- Job: hang from a swinging arm in front of a round column, and hold two rollers against that column.
- Datum: column axis and the rollers' mid-height. The column's radius is 76 mm. The part is centred 105 mm out.
- Ends: a plate under the arm, whose lower face is at +173 mm, and a foot plate whose upper face is at -26 mm.
- Roller brackets fasten to both sides. The rollers' axes are 74 mm out and 62 mm to each side.
- A brace 35 mm square meets the front at -5 mm and takes the outward thrust of 9.4 kN.
- With the elbow square, allow 5.3 kN sideways at roller height.
- A fixed stop on the column, reaching 100 mm out at +108 to +120 mm, ends the swing against the part's sides.
- Two hose clips need M5 threads on one side, 99 mm out, at +93 and +135 mm.
- Quantity: 200 a year.

The brace takes the outward thrust almost in line with the rollers, so the sideways force governs: 5.3 kN x 173 mm = 0.92 kN m at the upper end.

A rectangular tube of 80 x 40 x 5 mm, with its wide side across, has a modulus of about 20 cm³ that way, and the bending stress is about 46 MPa. Turned the other way it would reach in to 65 mm and run into the column. As placed, it clears the column by 9 mm. The rollers' force points at the column's axis, 105 mm from the tube's, so the sideways 5.3 kN also twists the tube with 0.56 kN m. That adds about 21 MPa of shear, which makes 59 MPa together with the bending. S355 leaves room for local stress at the brackets.

The tube is sawn square to 199 mm, the distance between the two plates, and welded to both. Its flat 40 mm sides take the brackets and also meet the swing stop.

Two M5 threads for the clips are tapped straight into the 5 mm wall, 38 and 80 mm below the upper end.

CAD program (CadQuery, mm):

```python
"""Upright. The origin is the middle of its upper end, 173 mm above the rollers' mid-height; x runs down, and z away from the column.

Heights in the constants count from the floor, where the rollers' mid-height is 1632.
"""

import cadquery as cq

BEAM, DEEP = 40, 80  # tubes 40 x 40 and 80 x 40
THICK_WALL = 5
TUBE_R = 4
ARM_Z = 1855
ARM_UNDER = ARM_Z - DEEP / 2
UPRIGHT_X = 105
UPRIGHT_Z = 1606
UPRIGHT_CAP_T = 10
UPRIGHT_TOP = ARM_UNDER - UPRIGHT_CAP_T
UPRIGHT_L = UPRIGHT_TOP - UPRIGHT_Z
CLIP_X, CLIP_HEIGHTS = 112, (1725, 1767)  # two clips on the upright's +y side hold the supply hose outside the swing stop's path
P_CLIP_SCREW = 13


def tube_corner(wall):
    return max(TUBE_R, wall + 1)


def box_tube(length, w, h, wall):
    """Hollow section along x, w across and h high."""
    outer = cq.Workplane("YZ").rect(w, h).extrude(length).edges("|X").fillet(tube_corner(wall))
    bore = (
        cq.Workplane("YZ")
        .rect(w - 2 * wall, h - 2 * wall)
        .extrude(length)
        .edges("|X")
        .fillet(tube_corner(wall) - wall)
    )
    return outer.cut(bore)


CLIP_HOLES = [(UPRIGHT_TOP - z, CLIP_X - P_CLIP_SCREW - UPRIGHT_X) for z in CLIP_HEIGHTS]

upright = box_tube(UPRIGHT_L, DEEP, BEAM, THICK_WALL)
upright = upright.cut(
    cq.Workplane("XZ", origin=(0, DEEP / 2, 0))
    .pushPoints(CLIP_HOLES)
    .circle(5 / 2)
    .extrude(THICK_WALL)  # M5 for the hose clips
)

result = upright
```
